This frame carries a motor-driven slide that moves a welding torch along a pipe. The datum is the M6 lead screw's axis, with z = 0 on the supporting arm; mid-travel is z = 39. The nut is 27 mm long and travels 32 mm; the frame must stop it.

A 9 mm rail, 72 mm long, seats at x = 18 on a face at y = −11.5, with fixing holes 20 mm either side of mid-travel. Its carriage is 39.9 mm long, 20 mm wide and stands 10 mm off that face. The gearmotor, Ø22 × 54 mm plus a 15 mm shaft, lies at (−13.9, 9.8). A 13 × 5 mm bearing fixes the screw's upper end and a 9 × 4 mm one floats at the lower. A 73 × 22 mm circuit board lies at x = 12.5, y = 15, held 33.5 mm either side of mid-travel. Three M4 screws come up through the arm at (−23.5, −10.5), (21.5, 3.5) and (−19.5, 13.5). Two gears on top link motor and screw, under a cap 11.5 mm high; a sheet cover closes the open sides. Screw force peaks at 120 N. Make 150 a year.

Screw, rail and motor must stay parallel, so one milled block of 6061 holds them all. Built from plates, the two bearing seats would need aligning every time. So would the rail on a plain face: its Ø3.5 mm holes let it turn 0.7° on its M3 screws, which is 0.4 mm sideways over the travel and can bind the nut. Its seat therefore has a shoulder 1.5 mm high at x = 13.5, and the rail's edge is held against it while the screws are tightened; the carriage clears it by 0.5 mm. The shoulder is 42 mm long, which takes in both screws and leaves 8.5 mm to either deck for an 8 mm cutter to pass.

Two decks stand 27 + 32 = 59 mm apart, and the nut stops against them. The lower deck is 9.5 mm thick and takes the M4 threads for the arm; the upper is 7.5 mm. The upper has a Ø13 seat, 5 mm deep with a shoulder, for the fixed bearing. The lower has a plain Ø9 bore in which the other floats.

The carriage reaches 36 mm from mid-travel, past the decks at 29.5 mm, so both decks are cut away over the rail. The back wall is 4 mm thick, and 8 mm under the rail.

Motor and shaft together measure 69 mm and cannot enter endways. A 5 mm slot in the upper deck lets the shaft come in from the side. Small posts on top carry the gear cap.

CAD program (CadQuery, mm):

```python
"""Weave frame. Here the lead screw's axis is at x = -30.5, y = 54.5, and the arm's face at z = 8."""

from math import cos, radians, sin
import cadquery as cq


def polar(r, angle, centre=(0, 0)):
    return centre[0] + r * cos(radians(angle)), centre[1] + r * sin(radians(angle))


def pairs(*spots):
    """Each spot and its twin on the left."""
    return [(side * x, y) for x, y in spots for side in (1, -1)]


def on(z, spots):
    return [(x, y, z) for x, y in spots]


LEFT = (-1, 0, 0)
UP = (0, 1, 0)
DOWN = (0, -1, 0)
FRONT = (0, 0, 1)
REAR = (0, 0, -1)
PITCH = {2.5: 0.45, 3: 0.5, 4: 0.7, 5: 0.8, 6: 1, 8: 1.25}
CLEAR = {2.5: 2.9, 3: 3.4, 4: 4.5, 5: 5.5}
LEAD_IN = 0.3
ROOM_HALF = 29.5
DECK_T = 7.5
SLIDE_TEETH = 17
DECK_TOP = ROOM_HALF + DECK_T
SLIDE_MOTOR_SCREWS = [polar(8.5, 45 + 90 * k, (SLIDE_TEETH, 0)) for k in range(4)]
MOTOR_PILOT = 12.05
MOTOR_SLOTS = (0, -90)
KEEPER_AT = polar(9.2, -100)
RAIL_H = 10
RAIL_W = 9
RAIL_HOLES = (-20, 20)
RAIL_SHOULDER_H, RAIL_SHOULDER_L = 1.5, 42
RUNNER_W = 20
BOARD_HOLE = 33.5
ARM_FRONT = 8
WEAVE_END, WEAVE_IN, WEAVE_RIB, WEAVE_OUT, WEAVE_TOP = -67, 35, 65, 78, 84
CAP_X = (-61, 0)
CAP_IN = 39
CAP_H = 11.5
CAP_WALL = 2
WEAVE_MID = WEAVE_TOP - DECK_TOP
WEAVE_SCREW, WEAVE_MOTOR_WAY, WEAVE_RAIL, WEAVE_BOARD = (-30.5, 54.5), 145, (-12.5, 43), (-18, 69.5)
WEAVE_FRAME_SCREWS = [(-54, 44), (-9, 58), (-50, 68)]
CAP_TOP_SCREW, CAP_SIDE_SCREW, CAP_END_SCREW, CAP_SCREW_Z = (-5.5, 59), -41, 58.5, 89
SHELL_SCREWS = [(-50, WEAVE_OUT, z) for z in (12, WEAVE_TOP - 3)]
NOSE_Y = (WEAVE_RAIL[1] + RAIL_H, 62)
WEAVE_DRIVE = cq.Plane((*WEAVE_SCREW, WEAVE_MID), (*polar(1, WEAVE_MOTOR_WAY), 0), FRONT)
WEAVE_RAIL_SEAT = cq.Plane((*WEAVE_RAIL, WEAVE_MID), FRONT, UP)
WEAVE_BOARD_SEAT = cq.Plane((*WEAVE_BOARD, WEAVE_MID), REAR, UP)


def facing(point, out):
    """The place of a hole or screw whose mouth is at point and looks along out."""
    return cq.Plane(origin=point, normal=out).location


def within(plane, points):
    return [plane.toWorldCoords(p).toTuple() for p in points]


def outline(*corners):
    """A sketch through corners (x, y), rounded where a third number gives a radius."""
    sketch = cq.Sketch().polygon([c[:2] for c in corners + corners[:1]])
    for x, y, r in (c for c in corners if len(c) == 3):
        sketch = sketch.vertices(cq.selectors.NearestToPointSelector((x, y, 0))).fillet(r).reset()
    return sketch


def layer(sketch, z0, z1, plane="XY"):
    return cq.Workplane(plane).workplane(offset=z0).placeSketch(sketch).extrude(z1 - z0)


def hole(points, out, *steps):
    """Cutters for holes whose wall runs through the steps (diameter, depth)."""
    wall = [(0, 0), *[(d / 2, -z) for d, z in steps], (0, -steps[-1][1])]
    cutter = cq.Workplane("XZ").polyline(wall).close().revolve(360, (0, 0, 0), (0, 1, 0)).val()
    return cq.Compound.makeCompound([cutter.moved(facing(p, out)) for p in points])


def drill(points, out, d, depth):
    return hole(points, out, (d, 0), (d, depth))


def seat(points, out, d, depth):
    """A reamed or bored hole with a lead-in."""
    return hole(points, out, (d + 2 * LEAD_IN, 0), (d, LEAD_IN), (d, depth))


def tap(points, out, d, depth, pitches=3):
    """A blind thread, drilled some pitches deeper."""
    core, deep = d - PITCH[d], depth + pitches * PITCH[d]
    return hole(points, out, (d, 0), (d, depth), (core, depth), (core, deep))


def drive_seats(body, drive, board, motor_way, far_deck):
    """What a slide's frame needs for lead screw, motor and board; the motor's shaft comes in through a slot."""
    out = drive.zDir.toTuple()
    back = (-drive.zDir).toTuple()
    slot = (
        cq.Workplane(drive)
        .transformed(offset=(SLIDE_TEETH, 0, ROOM_HALF), rotate=(0, 0, motor_way))
        .moveTo(11, 0)
        .rect(22, 5)
        .extrude(DECK_T)
    )
    return (
        body
        .cut(hole(within(drive, [(0, 0, DECK_TOP)]), out, (13.6, 0), (13, LEAD_IN), (13, 5), (10, 5), (10, DECK_T)))
        .cut(seat(within(drive, [(0, 0, -ROOM_HALF - far_deck)]), back, 9, far_deck))  # the far bearing is pressed to the screw's shoulder, and floats in here
        .cut(drill(within(drive, [(SLIDE_TEETH, 0, DECK_TOP)]), out, MOTOR_PILOT, DECK_T))
        .cut(slot)
        .cut(drill(within(drive, on(DECK_TOP, SLIDE_MOTOR_SCREWS)), out, CLEAR[2.5], DECK_T))
        .cut(drill(within(drive, on(DECK_TOP, [KEEPER_AT])), out, 3, DECK_T))
        .cut(tap(within(board, on(0, pairs((BOARD_HOLE, 0)))), board.zDir.toTuple(), 2.5, 5))
    )


x0, x1, y1 = CAP_X[0] + CAP_WALL + 0.2, -CAP_WALL - 0.2, WEAVE_OUT - CAP_WALL - 0.2
post_top = WEAVE_TOP + CAP_H - CAP_WALL

plan = outline((WEAVE_END, WEAVE_IN, 8), (0, WEAVE_IN, 1), (0, CAP_IN), (x1, CAP_IN), (x1, WEAVE_BOARD[1]), (-31, WEAVE_BOARD[1], 4.2), (-35, y1),
               (x0, y1, 2.5), (x0, WEAVE_RIB), (WEAVE_END, WEAVE_RIB, 1))
frame = layer(plan, ARM_FRONT, WEAVE_TOP)
z0, z1 = WEAVE_MID - ROOM_HALF, WEAVE_MID + ROOM_HALF
frame = frame.cut(layer(outline((x0 - 1, z0, 4.2), (1, z0), (1, z1), (x0 - 1, z1, 4.2)), -WEAVE_OUT, -WEAVE_RAIL[1], "XZ"))
pad = WEAVE_RAIL[0] - 6
frame = frame.cut(layer(outline((x0 - 1, z0, 4.2), (pad, z0, 4.2), (pad, z1, 4.2), (x0 - 1, z1, 4.2)), -WEAVE_RAIL[1], -CAP_IN, "XZ"))
edge, end0, end1 = WEAVE_RAIL[0] - RAIL_W / 2, WEAVE_MID - RAIL_SHOULDER_L / 2, WEAVE_MID + RAIL_SHOULDER_L / 2
frame = frame.union(layer(outline((pad, end0), (edge, end0), (edge, end1), (pad, end1)), -WEAVE_RAIL[1] - RAIL_SHOULDER_H, -WEAVE_RAIL[1], "XZ"))  # this shoulder aligns the rail
side, low, high = WEAVE_RAIL[0] - RUNNER_W / 2 - 0.8, WEAVE_RAIL[1] - 0.2, NOSE_Y[0] + 0.8
for deck in ((ARM_FRONT, z0), (z1, WEAVE_TOP)):  # the runner passes under the decks
    frame = frame.cut(layer(outline((side, low, 2.1), (1, low), (1, high), (side, high, 2.1)), *deck))
for (x, y), length, width, r in (  # posts for the cap's screws
    (CAP_TOP_SCREW, 2 * (x1 - CAP_TOP_SCREW[0]), 6.6, 1),
    ((CAP_SIDE_SCREW, CAP_IN + CAP_WALL + 2.2), 6, 4, 0.5),
    ((x0 + 1.7, CAP_END_SCREW), 3.4, 6, 0.5),
):
    post = cq.Workplane("XY", origin=(x, y, WEAVE_TOP)).rect(length, width).extrude(post_top - WEAVE_TOP)
    frame = frame.union(post.edges("|Z").fillet(r))
frame = drive_seats(frame, WEAVE_DRIVE, WEAVE_BOARD_SEAT, MOTOR_SLOTS[1], WEAVE_MID - ROOM_HALF - ARM_FRONT)
frame = (
    frame
    .cut(tap(within(WEAVE_RAIL_SEAT, [(x, 0, 0) for x in RAIL_HOLES]), UP, 3, 5.8, 1.8))
    .cut(tap(on(post_top, [CAP_TOP_SCREW]), FRONT, 3, 5))
    .cut(drill([(CAP_SIDE_SCREW, CAP_IN + CAP_WALL + 0.2, CAP_SCREW_Z)], DOWN, 2.5, 4))
    .cut(drill([(x0, CAP_END_SCREW, CAP_SCREW_Z)], LEFT, 2.5, 3.4))
    .cut(tap([(x, y1, z) for x, y, z in SHELL_SCREWS], UP, 2.5, 3.5))
    .cut(drill(on(ARM_FRONT, WEAVE_FRAME_SCREWS), REAR, 4, 10))
)

result = frame
```
